Needed: 100,000 a year of the inner half of a toy robot's right boot, which closes against an outer half in an upright plane and shares a load of 100 N down or a 90 N pull on the sole. Taking a datum on the floor in that plane, the leg's foot is 18 mm long, centred 2 mm toward the toe, 37.6 to 40 mm high, and reaches 5.6 mm inward; its stem above is 12 mm long. The outer half brings a thin lip 0.8 mm high and two 5.5 mm posts for 2.6 mm screws with 4.9 mm heads, ending 5.2 mm inward, 17.5 mm toeward at 34 height and 18 mm heelward at 38. Below, three 2 mm axles lie in the sole's open slots at 6 mm height, 27 and 16 mm toeward and 21 mm heelward, ending 12.5 mm inward, and a 2.2 mm screw comes up 2 mm toeward and 16 mm inward, out of a boss of the sole on which this half stands at 7.1 mm height, and ends at 11.85 mm.

The boot's screws are best hidden between the legs, so they enter through this half. Each has a boss with a 5.8 mm socket for the outer half's post, then 1.6 mm of plastic under the screw's head, then a 5.3 mm well out to the skin.

ABS with a 1.2 mm wall is stiff enough, and the inside draws toward the split, but for the sole screw's upright hole, which needs a side core. Two shelves grip the leg's foot, the upper one 1.8 mm thick because it takes the 90 N pull. Upright ribs join them and stop the foot sideways with 0.2 mm of play. The stem passes through a window that clears it by 0.1 mm.

At the bottom, three short ribs cover the last 3 mm of the axles and keep them in their slots, and a lug with a 1.7 mm hole holds the sole's screw. A rebate along the seam receives the outer half's lip. The top slants down at 32 degrees away from the split.

The part in build123d (millimetres):

```python
"""Boot inner right."""

import math
from bisect import bisect
from collections import namedtuple
from functools import cache
from itertools import accumulate
from build123d import *

FRONT, BACK = -1, 1
FAR = 60  # beyond the skin of every shell
WALL, RIB, STOUT = 1.2, 1.0, 1.8  # STOUT: what carries a child's pull
SHELL_DRAFT, RIB_DRAFT = 1.5, 0.6
GROOVE_W, GROOVE_DEEP = 1.0, 0.4
Screw = namedtuple("Screw", "d length head pilot clear well post")
LARGE = Screw(2.6, 8, 4.9, 2.05, 2.8, 5.3, 5.5)
SMALL = Screw(2.2, 6.5, 4.2, 1.7, 2.4, 4.6, 4.6)
SPIGOT, SEAT = 1.2, 1.6  # a post enters its mate, whose floor carries the screw's head
RUN = 0.3  # play of a post in its socket, across
LIP_T, LIP_H, LIP_PLAY = 0.58, 0.8, 0.08  # the stepped lap of every seam
CRANK = (-2, 110)
CARRIER_X = 29.4
STEM_W = 12
STEM_DEEP = 9.6
STEM_FOOT = (18, 37.6, 40)
BOOT_X, SOLE_OFF, BOOT_LOW = 35, -2.5, 6.95
BOOT_ROWS = ((3, 25, 32.5, 26, 21.5, 2.8), (15, 27, 34.5, 27.5, 22.8, 2.8), (28, 26, 35, 28, 23.5, 2.8), (37, 23, 31.5, 25.5, 23, 2.7), (45, 19, 26.5, 22, 21.5, 2.6), (55, 14.5, 19, 16, 19, 2.5), (68, 9, 9, 6, 14, 2.4))
TOE_ROWS = ((2, 46, -2, 26, 21, 2.3), (12, 46.8, -2, 26.6, 21.6, 2.3), (20, 45.5, -2, 25.4, 20.6, 2.3), (27, 41.5, -4, 21.8, 17.5, 2.2), (32, 35.5, -8, 15.5, 12.5, 2.2), (34.6, 29, -13, 8, 6.5, 2.1), (35.2, 25, -17, 4, 3.5, 2))
BOOT_TOP, BOOT_SLANT = 58, 32
ANKLE_Z, ANKLE_R, ANKLE_Y, ANKLE_LEAN = 24.5, 12, {FRONT: 31.5, BACK: 26.8}, {FRONT: 8, BACK: 2}
TOE_LINE = [(-50, 18.5), (-34, 19, 20), (-25.5, 23, 10), (-23.5, 30, 8), (-29, 36)]
SHIN_LINE = [(-21, 35.5), (-14.9, 44.3, 20), (-8.9, 50.4, 3), (2, 49.5, 20), (16, 42.5, 20), (36, 41)]
HEEL_LINE = [(17, 14), (20, 25.5, 10), (38, 28.5)]
GILL_XS, GILL_ZS = (-7, 2), (40.5, 43.3, 46.1)
TONGUE = ((33, -27.6, 6.6), (52, -17.6, 3.4))  # z, x and half width of its ends
BOOT_SCREWS, BOOT_JOINT = ((-17.5, 34), (18, 38)), 4
SOLE_SCREW = (-2, 18.5)
ROLLER_XS = (-27, 21)
PAWL_REACH = 11
AXLE_L = 30
PAWL_X = ROLLER_XS[0] + PAWL_REACH


def slope(degrees):
    return math.tan(math.radians(degrees))


def polar(radius, degrees):
    return radius * math.cos(math.radians(degrees)), radius * math.sin(math.radians(degrees))


def block(xs, ys, zs):
    """A box between two values on each axis."""
    spans = [sorted(pair) for pair in (xs, ys, zs)]
    return Solid.make_box(*(b - a for a, b in spans), Plane([a for a, _ in spans]))


def rod(d, start, end, draft=0.0):
    """A round post or hole, d across at start, that widens by its draft toward the end."""
    way = Vector(end) - Vector(start)
    if not draft:
        return Solid.make_cylinder(d / 2, way.length, Plane(start, z_dir=way))
    return Solid.make_cone(d / 2, d / 2 + way.length * slope(draft), way.length, Plane(start, z_dir=way))


def outline(points, grow=0.0):
    """A closed wire through corners (u, v) or (u, v, radius), moved outward by grow."""
    corners = [Vector(p[0], p[1]) for p in points]
    around = lambda items: zip(items[-1:] + items[:-1], items, items[1:] + items[:1])
    sense = math.copysign(1, sum(b.cross(c).Z for _, b, c in around(corners)))
    out = lambda a, b: (b - a).normalized().cross(Vector(0, 0, sense))
    moved = [b + (out(a, b) + out(b, c)) * (grow / (1 + out(a, b).dot(out(b, c)))) for a, b, c in around(corners)]
    bends = []
    for p, (a, b, c) in zip(points, around(moved)):
        if len(p) < 3:
            bends.append([b])
            continue
        back, on = (a - b).normalized(), (c - b).normalized()
        half = math.acos(back.dot(on)) / 2
        leg = min(p[2] / math.tan(half), 0.47 * (a - b).length, 0.47 * (c - b).length)
        bends.append([b + back * leg, b + (back + on).normalized() * (leg * (1 - math.sin(half)) / math.cos(half)), b + on * leg])
    edges = []
    for _, bend, following in around(bends):
        if len(bend) == 3:
            edges.append(Edge.make_three_point_arc(*bend))
        edges.append(Edge.make_line(bend[-1], following[0]))
    return Wire(edges)


def oblong(u0, u1, v0, v1, *radius):
    return [(u0, v0, *radius), (u1, v0, *radius), (u1, v1, *radius), (u0, v1, *radius)]


def across(axis, at):
    """The sketch plane square to an axis; u, v are y, z across x; x, z across y; x, y across z."""
    return {"x": Plane.YZ.offset(at), "y": Plane.XZ.offset(-at), "z": Plane.XY.offset(at)}[axis]


def prism(points, axis, start, end, draft=0.0, grow=0.0):
    """An outline drawn along an axis from start to end; it widens by its draft on the way."""
    if not draft:
        return Solid.extrude(Face(across(axis, start) * outline(points, grow)), across(axis, end).origin - across(axis, start).origin)
    spread = abs(end - start) * slope(draft)
    return Solid.make_loft([across(axis, start) * outline(points, grow), across(axis, end) * outline(points, grow + spread)], ruled=True)


def stripe(points, width):
    """The outline of a groove or bead that runs along the points."""
    line = [Vector(p[0], p[1]) for p in points]
    ways = [(b - a).normalized() for a, b in zip(line, line[1:])]
    turns = zip(ways[:1] + ways, ways + ways[-1:])
    sides = [(a + b).cross(Vector(0, 0, width / 2)) / (1 + a.dot(b)) for a, b in turns]
    edge = lambda way: [((q + s * way).X, (q + s * way).Y, *p[2:]) for p, q, s in zip(points, line, sides)]
    return edge(1) + edge(-1)[::-1]


def turned(points, plane=Plane.XZ, axis=Axis.Z):
    """An outline (radius, height) revolved about its axis."""
    return Solid.revolve(Face(plane * outline(points)), 360, axis)


def half_section(z, left, right, depth, fullness, side, past):
    """Half a rounded section at height z, which leans in from the parting by the shells' draft. Fullness 2 is an ellipse, 4 nearly square."""
    middle, half, rise = (right - left) / 2, (right + left) / 2, depth + past
    lean = min(slope(SHELL_DRAFT) * rise, 0.6 * half)
    fine = []
    for k in range(201):
        c, s = polar(1, 0.9 * k)
        up = abs(s) ** (2 / fullness) if 0 < k < 200 else 0
        fine.append(Vector(middle + (half - lean * up) * math.copysign(abs(c) ** (2 / fullness), c), side * (rise * up - past), z))
    run = [0, *accumulate((b - a).length for a, b in zip(fine, fine[1:]))]
    spots = [(bisect(run, s := run[-1] * k / 12) - 1, s) for k in range(1, 12)]
    points = [fine[0], *(fine[i] + (fine[i + 1] - fine[i]) * ((s - run[i]) / (run[i + 1] - run[i])) for i, s in spots), fine[-1]]
    ways = [Vector(-lean, way * side * rise, 0).normalized() * (run[-1] / 12) for way in (1, -1)]
    return Wire([Edge.make_spline(points, ways, parameters=list(range(13)), scale=False), Edge.make_line(points[-1], points[0])])


def flowing(rows, count):
    """Rows at even steps, on curves that pass through the given ones and never overshoot them."""
    steps = [math.hypot(b[0] - a[0], max(abs(v - u) for u, v in zip(a[1:5], b[1:5]))) for a, b in zip(rows, rows[1:])]
    rates = [[(v - u) / h for u, v in zip(a, b)] for a, b, h in zip(rows, rows[1:], steps)]
    slopes = [rates[0], *([2 * p * q / (p + q) if p * q > 0 else 0 for p, q in zip(a, b)] for a, b in zip(rates, rates[1:])), rates[-1]]
    out = []
    for i in range(count):
        s, k = i * sum(steps) / (count - 1), 0
        while k < len(steps) - 1 and s > steps[k]:
            s, k = s - steps[k], k + 1
        t, h = s / steps[k], steps[k]
        out.append([(1 + 2 * t) * (1 - t) ** 2 * a + t * (1 - t) ** 2 * h * p + t * t * (3 - 2 * t) * b + t * t * (t - 1) * h * q for a, b, p, q in zip(rows[k], rows[k + 1], slopes[k], slopes[k + 1])])
    return out


@cache
def lofted(rows, side, grow=0.0, past=0.5, count=20):
    """One half of a sculpted body. A row is (z, reach to -x, to +x, to -y, to +y, fullness); the half lies at side * y > -past; grow moves its skin outward."""
    rows, sections = flowing(rows, count), []
    for below, row, above in zip(rows[:1] + rows[:-1], rows, rows[1:] + rows[-1:]):
        slopes = [(above[i] - below[i]) / (above[0] - below[0]) for i in range(1, 5)]
        mean = sum(slopes) / 4
        lift = -grow * mean / math.hypot(1, mean)
        left, right, front, back = (size + s * lift + grow * math.hypot(1, s) for size, s in zip(row[1:5], slopes))
        sections.append(half_section(row[0] + lift, left, right, back if side > 0 else front, row[5], side, past))
    return Solid.make_loft(sections)


def stadium(width, height, v, u=0):
    return oblong(u - width / 2, u + width / 2, v - height / 2, v + height / 2, height)


def beyond(side, y=0):
    """All that lies on one side of a shell's parting."""
    return block((-300, 300), (y, side * 300), (-300, 300))


def rib(us, vs, start, side):
    """A rib along the pull, from its edge at start out to a shell's wall."""
    return prism(oblong(*us, *vs), "y", start, side * FAR, RIB_DRAFT)


def well_boss(screw, x, z, joint, side, wall=WALL):
    return rod(screw.well + 2 * wall, (x, joint, z), (x, side * FAR, z), RIB_DRAFT)


def screw_well(screw, x, z, joint, side):
    """The socket for the post, the screw's hole and the well for its head."""
    at = lambda depth: (x, joint + side * depth, z)
    return [rod(screw.post + RUN, at(-1), at(SPIGOT)), rod(screw.clear, at(0), at(SPIGOT + SEAT + 1)), rod(screw.well, at(SPIGOT + SEAT), (x, side * FAR, z), RIB_DRAFT)]


def half_shell(skin, room, inside, side):
    """The skin hollowed out round its ribs and bosses, and cut at the parting; bosses may stand past it."""
    with BuildPart() as shell:
        add(skin)
        add(room.cut(*inside), mode=Mode.SUBTRACT)
        add(beyond(-side), mode=Mode.SUBTRACT)
        add([boss - beyond(side) for boss in inside if min(side * v.Y for v in boss.vertices()) < -0.01])
    return shell.part


def seam_line(room):
    """The edge of a shell's room at the parting."""
    return (room & Face.make_rect(600, 600, Plane.XZ)).faces().sort_by(SortBy.AREA)[-1].outer_wire()


def seam_band(line, outer, inner, start, end):
    """A band along a seam, between two distances outward from its line. Its edges are plain splines, so that it can be mirrored."""
    plain = lambda edge: Edge.make_spline([edge @ (k / 6) for k in range(7)]) if edge.geom_type == GeomType.OFFSET else edge
    rim, hole = (Face(Wire([plain(edge) for edge in line.offset_2d(grow).edges()])) for grow in (outer, inner))
    return Solid.extrude((rim - hole).face().moved(Pos(0, start, 0)), (0, end - start, 0))


def rebate(line, side):
    """The room for the other shell's lip."""
    return seam_band(line, LIP_T + LIP_PLAY, -0.4, -side * 0.5, side * (LIP_H + 0.15))


def mirrored(piece, plane):
    with BuildPart() as other:
        add(piece)
        mirror(about=plane, mode=Mode.REPLACE)
    return other.part


def shaft_of_boot(side, grow=0.0):
    return lofted(BOOT_ROWS, side, grow, 0.6 + 0.03 * grow, 16)


def toe(side, grow=0.0):
    return lofted(TOE_ROWS, side, grow, 0.9 + 0.03 * grow, 14)


def ankle(side, depth):
    r, out = ANKLE_R - depth, ANKLE_Y[side] - depth
    disc = turned([(0, side * 18), (r + 2.8, side * 18), (r, side * out, 1.6), (r - 2.6, side * out), (r - 3, side * (out + 0.5)), (0, side * (out + 0.5))] if not depth else [(0, side * 17), (r + 3, side * 17), (r, side * out), (0, side * out)], Plane.XY, Axis.Y)
    return disc.rotate(Axis((0, side * out, 0), (1, 0, 0)), side * ANKLE_LEAN[side]).moved(Pos(0, 0, ANKLE_Z))


def over_boot(depth):
    """All above the boot's top, which slants down toward the other leg."""
    level = lambda y: BOOT_TOP - y * slope(BOOT_SLANT) - depth / math.cos(math.radians(BOOT_SLANT))
    return prism([(-20, level(-20)), (30, level(30)), (30, 90), (-20, 90)], "x", -FAR, FAR)


def under_boot(side):
    return prism([(-side, BOOT_LOW - 0.01), (side * 40, BOOT_LOW + 0.36), (side * 40, -5), (-side, -5)], "x", -FAR, FAR)


@cache
def boot_room(side, depth):
    with BuildPart() as room:
        add([shaft_of_boot(side, -depth), toe(side, -depth), ankle(side, depth)])
        add(over_boot(depth) if side == BACK else prism([(-30, BOOT_TOP - depth / 2 - 1), (2, BOOT_TOP - depth / 2), (2, 90), (-30, 90)], "x", -FAR, FAR), mode=Mode.SUBTRACT)
    return room.part


STEM_Y = (BOOT_X - CARRIER_X - STEM_DEEP, BOOT_X - CARRIER_X)


def stem_window(side):
    return prism(oblong(CRANK[0] - STEM_W / 2 - 0.1, CRANK[0] + STEM_W / 2 + 0.1, STEM_FOOT[2], 70), "y", STEM_Y[side > 0] + side * 0.1, -3 * side, RIB_DRAFT)


def sole_screw(side):
    return SOLE_SCREW[0], SOLE_OFF + side * SOLE_SCREW[1]


def boot_lap(lap, side, spare):
    """The seam's lip or rebate, between the sole and the top; it skips the lines that cross it."""
    lines = [prism(stripe(line, 2.6 + 2 * spare), "y", -3, 3) for line in (TOE_LINE, SHIN_LINE[-2:], HEEL_LINE)]
    ends = [block((-FAR, FAR), (-3, 3), zs) for zs in ((-5, BOOT_LOW + 1 + spare), (BOOT_TOP - 4 - spare, 90))]
    return lap(seam_line(boot_room(FRONT, WALL)), side).cut(*lines, *ends)


def boot_half(side, bosses):
    (z0, x0, _), (z1, x1, _) = TONGUE
    tongue_at = lambda z, x, w: Plane.XY.offset(z) * outline([(x - 0.2, -side), (x + 0.5, side * w), (x + 7, side * (w + 0.4)), (x + 7, -side)])
    seam = lambda line, start: prism(stripe(line, GROOVE_W - 0.2), "y", side * start, side * 32, RIB_DRAFT)
    with BuildPart() as skin:
        add(shaft_of_boot(side))
        lines = [seam(SHIN_LINE if side == FRONT else SHIN_LINE[3:], -2), seam(HEEL_LINE, -2)]
        add([line - shaft_of_boot(side, -GROOVE_DEEP) for line in lines], mode=Mode.SUBTRACT)
        if side == FRONT:
            add([shaft_of_boot(side, 0.7) & prism(stadium(GILL_XS[1] - GILL_XS[0], 1.6, z, sum(GILL_XS) / 2), "y", -14, -30, -RIB_DRAFT) for z in GILL_ZS])
        add(toe(side) - (seam(TOE_LINE, -2) - toe(side, -GROOVE_DEEP)))
        add([ankle(side, 0), Solid.make_loft([tongue_at(*end) for end in TONGUE], ruled=True)])
        laces = [(x0 + (x1 - x0) * k / 5, z0 + (z1 - z0) * k / 5) for k in range(1, 5)]
        add([rod(1.5, (x, -2 * side, z), (x + 0.3, side * 7, z)) for x, z in laces], mode=Mode.SUBTRACT)
        add(over_boot(0), mode=Mode.SUBTRACT)
    # Two webbed shelves hold the stem's foot, three ribs keep the axles down, and a lug takes the sole's screw
    foot, low, high = STEM_FOOT
    shelves = [rib((CRANK[0] - foot / 2 + 0.5, CRANK[0] + foot / 2 - 0.5), zs, 0, side) for zs in ((low - 0.1 - WALL, low - 0.1), (high + 0.1, high + 0.1 + STOUT))]
    shelves += [rib((x - RIB / 2, x + RIB / 2), (low - 4, high + 8), STEM_Y[side > 0] + side * 0.2, side) for x in (CRANK[0] - 7.2, CRANK[0] + 7.2)]
    keepers = [rib((x - 0.6, x + 0.6), (0, BOOT_LOW + tall), SOLE_OFF + side * (AXLE_L / 2 - 3), side) for x, tall in ((ROLLER_XS[0], 10), (PAWL_X, 3), (ROLLER_XS[1], 10))]
    x, y = sole_screw(side)
    lug = rib((x - 2.4, x + 2.4), (0, BOOT_LOW + 5.2), y - side * 2.4, side)
    with BuildPart() as half:
        add(half_shell(skin.part, boot_room(side, WALL), [*shelves, *keepers, lug, *bosses], side))
        add(under_boot(side), mode=Mode.SUBTRACT)
        add([stem_window(side), rod(SMALL.pilot, (x, y, 0), (x, y, BOOT_LOW + 6.5))], mode=Mode.SUBTRACT)
    return half.part


@cache
def make_boot_inner_left():
    with BuildPart() as half:
        add(boot_half(BACK, [well_boss(LARGE, x, z, BOOT_JOINT, BACK) for x, z in BOOT_SCREWS]))
        add(boot_lap(rebate, BACK, 0), mode=Mode.SUBTRACT)
        add([cut for x, z in BOOT_SCREWS for cut in screw_well(LARGE, x, z, BOOT_JOINT, BACK)], mode=Mode.SUBTRACT)
    return half.part


@cache
def make_boot_inner_right():
    return mirrored(make_boot_inner_left(), Plane.XZ)


result = make_boot_inner_right()
```
